- Holds the last motor and gearbox of a robot wrist, and swings between fork cheeks 84 mm apart. The other axes carry its weight.
- Bend axis x crosses twist axis z; tool at +z.
- Driven pivot, seated at x −37: 32 mm pilot; on a 24 mm circle four M5 at 45° and a 4 mm dowel toward −z. Peak 45 N·m.
- Free pivot, seated at x 37: same pilot and circle, four M4 at 30° from the y axis, round a 15 mm passage for motor leads.
- Motor, from the front: 50 mm square flange, 9 mm thick, behind z 48; body 52.5 mm across corners, back to z −36. Its leads come out toward +x, at z 1 and −16; a third, the earth wire, is screwed to the flange's +x side at z 43.5.
- Gearbox at z 56, on an 8 mm adapter that carries the motor and lies on the housing at z 48: both 79 mm across, six M4 through both on a 70 mm circle from 30°.
- Gauge holes, 4 mm: from +x at y 11, z 40; from −y at x 0, z 30.
- 500 a year.

Low weight and a deep, closed cup point to a casting: A356, sand-cast over one core, then milled at the front and at both pivots.

The bore is 58 mm, which leaves 2.7 mm at the motor's corners, inside a 70 mm body with 6 mm walls. The motor's square flange needs more. Its recess reaches 33.8 mm from the axis at the corners, so the front swells to the gearbox's 79 mm and keeps 5.7 mm of metal there.

A 54 mm boss runs across the body to x ±40, 2 mm short of each cheek. It gives the pivot screws about 9 mm of thread before they reach the bore.

The leads get a cored channel, 13 mm wide, beside the motor. It opens into the 15 mm passage, and the M4 threads stand on both sides of it. The floor behind the motor is 7 mm thick.

The model, in build123d:

```python
"""Wrist housing."""

import math
from collections import namedtuple
from build123d import *

WAYS = {"+X": Vector(1, 0, 0), "-X": Vector(-1, 0, 0), "+Y": Vector(0, 1, 0), "-Y": Vector(0, -1, 0), "+Z": Vector(0, 0, 1), "-Z": Vector(0, 0, -1)}
Metric = namedtuple("Metric", "pitch clear head key sink")
METRIC = {2: Metric(0.4, 2.2, 3.8, 1.5, 4.5), 2.5: Metric(0.45, 2.9, 4.5, 2, 5), 3: Metric(0.5, 3.4, 5.5, 2.5, 6), 4: Metric(0.7, 4.5, 7, 3, 8),
          5: Metric(0.8, 5.5, 8.5, 4, 10), 6: Metric(1, 6.6, 10, 5, 11), 8: Metric(1.25, 9, 13, 6, 14), 10: Metric(1.5, 11, 16, 8, 18),
          12: Metric(1.75, 13.5, 18, 10, 20), 16: Metric(2, 18, 24, 14, 32)}  # ISO 4762 screws and their holes
Holes = namedtuple("Holes", "kind way points d depth pitch blind sink sink_depth", defaults=(0, False, 0, 0))  # way: out of the work
Seat = namedtuple("Seat", "way centre steps leads", defaults=((0,),))  # a stepped bore: (diameter, depth) from its mouth; the steps that have a lead-in
Turned = namedtuple("Turned", "outside inside", defaults=((),))  # (radius, z) with z rising
Key = namedtuple("Key", "width length sunk")  # DIN 6885 A, square
LEAD_IN = 0.5
DRILL_POINT = 140


def facing(way, at=(0, 0, 0)):
    return Plane(origin=at, x_dir=(0, 1, 0) if "X" in way else (1, 0, 0), z_dir=WAYS[way])


def polar(radius, angle):
    return radius * math.cos(math.radians(angle)), radius * math.sin(math.radians(angle))


def ring(way, centre, diameter, angles):
    return [facing(way, centre).from_local_coords(polar(diameter / 2, a)) for a in angles]


def evenly(count, start=0):
    return [start + k * 360 / count for k in range(count)]


def fourfold(x, y, z):
    return [(x, y, z), (-y, x, z), (-x, -y, z), (y, -x, z)]


def tapped(way, points, size, depth, blind=True, pitch=None, sink=0, sink_depth=0):
    return Holes("tap", way, [Vector(p) for p in points], size, depth, pitch or METRIC[size].pitch, blind, sink, sink_depth)


def drilled(way, points, d, depth, blind=False, sink=0, sink_depth=0):
    return Holes("drill", way, [Vector(p) for p in points], d, depth, 0, blind, sink, sink_depth)


def clearance(way, points, size, depth, sink_depth=0, sink=0):
    return drilled(way, points, METRIC[size].clear, depth, False, sink or METRIC[size].sink * bool(sink_depth), sink_depth)


def reamed(way, points, d, depth, blind=True):
    return Holes("ream", way, [Vector(p) for p in points], d, depth, 0, blind)


def under(holes):
    """Where holes come out of their piece."""
    return [p - WAYS[holes.way] * holes.depth for p in holes.points]


def steps(z, *lengths, edge=LEAD_IN, inside=False):
    """The profile of (diameter, up to z) steps, with every outer corner chamfered."""
    points, metal = [], edge if inside else -edge
    for k, (d, end) in enumerate(lengths):
        free = [not 0 <= n < len(lengths) or (lengths[n][0] - d) / metal > 2 for n in (k - 1, k + 1)]
        points += [(d / 2 + metal, z), (d / 2, z + edge)] if free[0] else [(d / 2, z)]
        points += [(d / 2, end - edge), (d / 2 + metal, end)] if free[1] else [(d / 2, end)]
        z = end
    return points


BEARINGS = {"686": (6, 13, 5), "688": (8, 16, 5), "6900": (10, 22, 6), "6002": (15, 32, 9), "6204": (20, 47, 14),
            "6705": (25, 32, 4), "6807": (35, 47, 7), "6809": (45, 58, 7), "6812": (60, 78, 10)}
SEALS = {8: (14, 4), 15: (26, 7), 20: (38, 7), 25: (35, 4), 35: (42, 4), 48: (62, 8)}
CORD = 2
WAVE_GAP = 1


def housed(name):
    """The H7 bore in which a bearing's standing outer ring slides."""
    return BEARINGS[name][1]


def journal(d):
    """The k5 seat that grips a bearing's turning inner ring."""
    return d + (0.004 if d <= 18 else 0.008)


BOARD_BORE = 6
BOARD_SCREWS = ((0, 14), (0, -14))
BOARD_PINS = ((5.5, 13.5), (5.5, -13.5))
TAIL_D, TAIL, TAIL_FLAT = 5, 8, (2.1, 4)  # flat: from the axis, length


class Motor:
    """One frame size of servo motor. z = 0 is its mounting face, the shaft points to -z, the sockets or leads to +x."""

    def __init__(self, name, **sizes):
        self.name = name
        self.__dict__.update(sizes)
        self.shield_z = self.flange_t + self.housing
        self.back = self.shield_z + self.shield_t
        self.room = (self.flange_t + self.spigot, self.shield_z - self.spigot)
        (front_d, _, front_w), (rear_d, rear_od, rear_w) = BEARINGS[self.front], BEARINGS[self.rear]
        self.key_z = -self.shaft + 2 + self.key.length / 2
        self.brake_z = self.room[1] - self.brake[1]
        self.rotor_z = (self.room[0] + 4, self.room[0] + self.stator[1] - 4)
        self.flat = (self.hub_d / 2 - 0.8, self.brake_z - 1, self.room[1])  # from the axis, from z, to z
        self.groove_d = self.pilot[0] + 4 + CORD
        self.mount_holes = clearance("+Z", fourfold(self.mount_at, self.mount_at, self.flange_t), self.mount, self.flange_t)
        self.tie_taps = tapped("+Z", fourfold(*self.tie_at, self.flange_t), self.tie, self.flange_t, blind=False)
        self.tie_holes = clearance("+Z", fourfold(*self.tie_at, self.back), self.tie, self.shield_t, self.back - self.flange_t + 2 * self.tie - self.tie_length)
        self.cap_holes = clearance("+Z", fourfold(*self.cap_at, self.back + self.rim)[::self.cap_step], self.small, self.rim)
        self.cap_groove_d = self.cap[0] - CORD  # on motors that stand in the open, an O-ring lies under the wall of the cap's dome
        self.cap_taps = tapped("+Z", under(self.cap_holes), self.small, self.shield_t, blind=False)
        self.brake_holes = clearance("+Z", ring("+Z", (0, 0, self.back), self.brake[0] - 7, (135, 315)), self.small, self.shield_t + self.spigot, self.small + 1.5)
        self.brake_taps = tapped("+Z", under(self.brake_holes), self.small, self.brake[1] / 2, blind=False)
        self.board_taps = tapped("+Z", [(x, y, self.back) for x, y in BOARD_SCREWS], 2, 5.5)
        self.board_dowels = reamed("+Z", [(x, y, self.back) for x, y in BOARD_PINS], 2, 4)
        self.tail_tap = tapped("+Z", [(0, 0, self.back + TAIL)], 2, 5.5)
        self.tail_flat = (TAIL_FLAT[0], self.back + TAIL - TAIL_FLAT[1], self.back + TAIL)
        self.earth_tap = tapped("+X", [(self.flange_w / 2, 0, self.flange_t / 2)], 3, 6.5)  # on motors without sockets
        seal_od, seal_w = SEALS[front_d]
        self.front_seat = Seat("+Z", (0, 0, self.room[0]), ((housed(self.front), front_w), (seal_od - 2.5, self.room[0] + self.pilot[1])))
        self.seal_seat = Seat("-Z", (0, 0, -self.pilot[1]), ((seal_od, seal_w + LEAD_IN),))
        self.rear_seat = Seat("-Z", (0, 0, self.room[1]), ((rear_od, rear_w + WAVE_GAP),))
        self.tail_hole = drilled("+Z", [(0, 0, self.back)], BOARD_BORE, self.shield_t + self.spigot - rear_w - WAVE_GAP)
        self.lead_well = drilled("+Z", [(self.well_x, 0, self.back)], 4, self.shield_t / 2 + 1, blind=True)
        power, signal = [(self.width / 2, 0, self.brake_z + 3)], [(self.width / 2, 0, self.back - self.port_down)]  # the signal port passes under the cap's O-ring
        wall, reach = (self.width - self.stator[0]) / 2 + 1.5, self.width / 2 - self.well_x
        self.power_port = tapped("+X", power, 16, wall, blind=False, pitch=1.5) if self.sockets else drilled("+X", power, 5, wall)
        self.signal_port = tapped("+X", signal, 8, reach - 3, pitch=1) if self.sockets else drilled("+X", signal, 3.5, reach, blind=True)
        pin_d, _, pin_reach = self.pin  # diameter, length, and how far it reaches into the stator's keyway
        self.pin_hole = reamed("+X", [(self.width / 2, 0, self.room[0] + self.stator[1] / 2)], pin_d, (self.width - self.stator[0]) / 2 + pin_reach, blind=False)
        self.spindle = Turned(steps(-self.shaft, (self.shaft_d + self.press, -self.shoulder), (journal(front_d), self.room[0]), (self.collar_d, self.rotor_z[0]),
                                    (self.seat_d, self.rotor_z[1] + 1), (self.hub_d, self.room[1]), (journal(rear_d), self.room[1] + rear_w), (TAIL_D, self.back + TAIL), edge=0.3))


SMALL = Motor("Small", rating="200 V 0.15 kW 0.32 Nm", width=48, corners=49, flange_w=50, flange_r=5, flange_t=9, pilot=(24, 2.5), mount=3, mount_at=20,
              housing=51, shield_t=8, spigot=2, cap=(39.6, 16), wall=1.5, rim=1.5, cap_step=2, cap_at=(21, -9), tie=2.5, tie_at=(20.5, 8.8), tie_length=60, small=2.5, cap_screw=6, brake_screw=10,
              stator=(38, 31), rotor_d=20, brake=(33, 14), shaft=21, shoulder=10, shaft_d=6, collar_d=10.4, seat_d=9, hub_d=8, key=Key(2, 8, 1.2),
              front="688", rear="686", press=0.016, shrink=0.07, pin=(2, 6, 1), holds=0.65, well_x=15.5, port_down=4, sockets=False, grams=(160, 45, 70, 8))
SIDES = {"-X": -1, "+X": 1}
TRUNNION_BORE = 15
TRUNNION_X = 37
TRUNNION_CIRCLE = 24
TRUNNION_PILOT = 32
TRUNNION_SCREWS = {"-X": (5, evenly(4, 45)), "+X": (4, (60, 120, 240, 300))}  # size, angles from the z axis; on +x they flank the channel of the motor's leads
J5_ZERO = (-40, 11)  # y, z in the fork's frame: its y is this part's -z, and its z this part's y
WRIST_FRONT, WRIST_BACK, WRIST_D, WRIST_BORE, WRIST_HALF, WRIST_BOSS_D = 48, -47, 70, 58, 40, 54
J6_D = 79
J6_CIRCLE = 70
J6_FLANGE = 72
WRIST_RECESS = (SMALL.flange_w + 0.4, SMALL.flange_w + 0.4, 4.5, 13)
LEAD_CHANNEL = (34, 13, -22)  # cored beside the motor for its leads: out to x, width, back to z
J6_HOLES = clearance("+Z", ring("+Z", (0, 0, J6_FLANGE), J6_CIRCLE, evenly(6, 30)), 4, J6_FLANGE - WRIST_FRONT)
WRIST_TAPS = tapped("+Z", under(J6_HOLES), 4, 8)
WRIST_SEATS = {w: Seat(w, (s * WRIST_HALF, 0, 0), ((TRUNNION_PILOT, WRIST_HALF - TRUNNION_X),)) for w, s in SIDES.items()}
WRIST_SIDE_TAPS = {w: tapped(w, ring(w, WAYS[w] * TRUNNION_X, TRUNNION_CIRCLE, [a + 90 for a in angles]), size, 12, blind=False) for w, (size, angles) in TRUNNION_SCREWS.items()}
WRIST_DOWEL = reamed("-X", [(-TRUNNION_X, 0, -TRUNNION_CIRCLE / 2)], 4, 5)
WRIST_WAY = drilled("+X", [(TRUNNION_X, 0, 0)], TRUNNION_BORE, 11)
WRIST_ZERO = reamed("+X", [(WRIST_HALF, J5_ZERO[1], -J5_ZERO[0])], 4, 8)._replace(sink=6, sink_depth=3.5)
J6_ZEROS = reamed("-Y", [(0, -J6_D / 2, 30)], 4, 5), reamed("-Y", [(0, -25, 93)], 4, 5)  # in this housing and in the tool flange, a separate part, for a gauge with two pins


def turn(profile, plane=Plane.XY, mode=Mode.ADD, rounds=()):
    """Revolves a closed (radius, z) profile about the plane's normal. rounds: (corner's index, radius)."""
    with BuildSketch(Plane(plane.origin, plane.x_dir, -plane.y_dir)) as half:
        Polygon(*profile, align=None)
        for k, radius in rounds:
            fillet(half.vertices().sort_by_distance((*profile[k], 0))[0], radius)
    revolve(half.sketch, Axis(plane.origin, plane.z_dir), mode=mode)


def rod(d, z0, z1, plane=Plane.XY, mode=Mode.ADD, bore=0):
    turn([(bore / 2, z0), (d / 2, z0), (d / 2, z1), (bore / 2, z1)], plane, mode)


def slab(plane, w, h, r=0):
    with BuildSketch(plane) as sketch:
        RectangleRounded(w, h, r) if r else Rectangle(w, h)
    return sketch.sketch


def block(x, y, z, r=0, mode=Mode.ADD):
    extrude(slab(facing("+Z", (sum(x) / 2, sum(y) / 2, z[0])), x[1] - x[0], y[1] - y[0], r), z[1] - z[0], mode=mode)


def pilot_hole(h):
    """Diameter and full depth of the drill under a tap or reamer."""
    return {"tap": (round(h.d - h.pitch + 0.001, 1 if h.d > 2.5 else 2), h.depth + 3 * h.pitch), "ream": (h.d - 0.2, h.depth + 1), "drill": (h.d, h.depth)}[h.kind]


def drill(*patterns):
    for h in patterns:
        core, depth = pilot_hole(h)
        mouth = [(h.sink / 2, 0), (h.sink / 2, -h.sink_depth), (h.d / 2, -h.sink_depth)] if h.sink else [(h.d / 2, 0)]
        point = [(core / 2, -h.depth), (core / 2, -depth), (0, -depth - core / 2 / math.tan(math.radians(DRILL_POINT / 2)))]
        with BuildPart(mode=Mode.PRIVATE) as tool:
            turn(list(dict.fromkeys([(0, 0), *mouth, (h.d / 2, -h.depth), *(point if h.blind else [(0, -h.depth)])])))
        with Locations(*[facing(h.way, p).location for p in h.points]):
            add(tool.part, mode=Mode.SUBTRACT)


def bore(*seats):
    for seat in seats:
        profile, top = [(0, 0)], 0
        for k, (d, depth) in enumerate(seat.steps):
            mouth = [(d / 2 + LEAD_IN, -top), (d / 2, -top - LEAD_IN)] if k in seat.leads else [(d / 2, -top)]
            profile, top = profile + mouth + [(d / 2, -depth)], depth
        turn(profile + [(0, -top)], facing(seat.way, seat.centre), Mode.SUBTRACT)


def wrist_body():
    with BuildPart() as body:
        turn([(0, WRIST_BACK), (WRIST_D / 2, WRIST_BACK + 2), (WRIST_D / 2, 17), (J6_D / 2, 24), (J6_D / 2, WRIST_FRONT), (0, WRIST_FRONT)],
             Plane.XY.rotated((0, 0, 90)), rounds=[(1, 14), (2, 4), (3, 4)])
        rod(WRIST_BOSS_D, -WRIST_HALF, WRIST_HALF, Plane.YZ)
    return body.part


def wrist_room(mode, top=WRIST_FRONT):
    turn([(0, WRIST_BACK + 7), (WRIST_BORE / 2, WRIST_BACK + 7), (WRIST_BORE / 2, top), (0, top)], mode=mode, rounds=[(1, 9)])
    reach, width, back = LEAD_CHANNEL
    block((0, reach), (-width / 2, width / 2), (back, min(top, WRIST_FRONT + 6)), 2, mode)


with BuildPart() as wrist:
    add(wrist_body())
    wrist_room(Mode.SUBTRACT)
    extrude(slab(facing("-Z", (0, 0, WRIST_FRONT)), *WRIST_RECESS[:3]), WRIST_RECESS[3], mode=Mode.SUBTRACT)
    bore(*WRIST_SEATS.values())
    drill(WRIST_TAPS, *WRIST_SIDE_TAPS.values(), WRIST_DOWEL, WRIST_WAY, WRIST_ZERO, J6_ZEROS[0])

result = wrist.part
```
